The cast base of a robot arm has a round hatch underneath, through which the fitters reach the cables and the waist's screws. Design its lid.

Measured from the base's underside and the hatch's centre, the recess is 177 mm across and 6.5 mm deep, round a 150 mm opening. Its floor has four M4 threads on a 163 mm circle, at 45° to the base's length. The base stands on posts, and may be set down on a bench, so nothing may project below the underside. M4 button heads are 2.2 mm high. The lid carries no load but must lie flat enough to keep grit out. It gets wet with coolant from the machine bed. One per arm, 400 arms a year.

Depth settles the thickness. The recess is 6.5 mm deep and a button head takes 2.2 mm, so 4.3 mm is left; 4 mm plate is the nearest stock. The heads then end 0.3 mm inside the underside.

A plate this thick also stays flat between its screws, which are 115 mm apart, without a rim or a bend. It is cut by laser from S235, tumbled to take the edges off, and zinc plated against the coolant.

The disc is 176 mm across, so it drops into the recess with 0.5 mm all round and covers the ledge by 13 mm. Its four holes are 4.5 mm, which leaves play for the cast and tapped base. The lid weighs about 0.76 kg; a thinner one would save weight, but at the foot of the arm no axis has to move it.

The model, in CadQuery:

```python
"""Bottom plate. z = 0 is its lower face, which lies 2.5 mm above the base's underside."""

import cadquery as cq

PLATE_T = 4
CLEAR = {2.5: 2.9, 3: 3.4, 4: 4.5, 5: 5.5, 6: 6.6, 8: 9}
HATCH_PLATE_D = 176  # bottom hatch

result = (
    cq.Workplane("XY")
    .circle(HATCH_PLATE_D / 2)
    .polarArray((HATCH_PLATE_D - 13) / 2, 45, 360, 4)
    .circle(CLEAR[4] / 2)
    .extrude(PLATE_T)
)
```
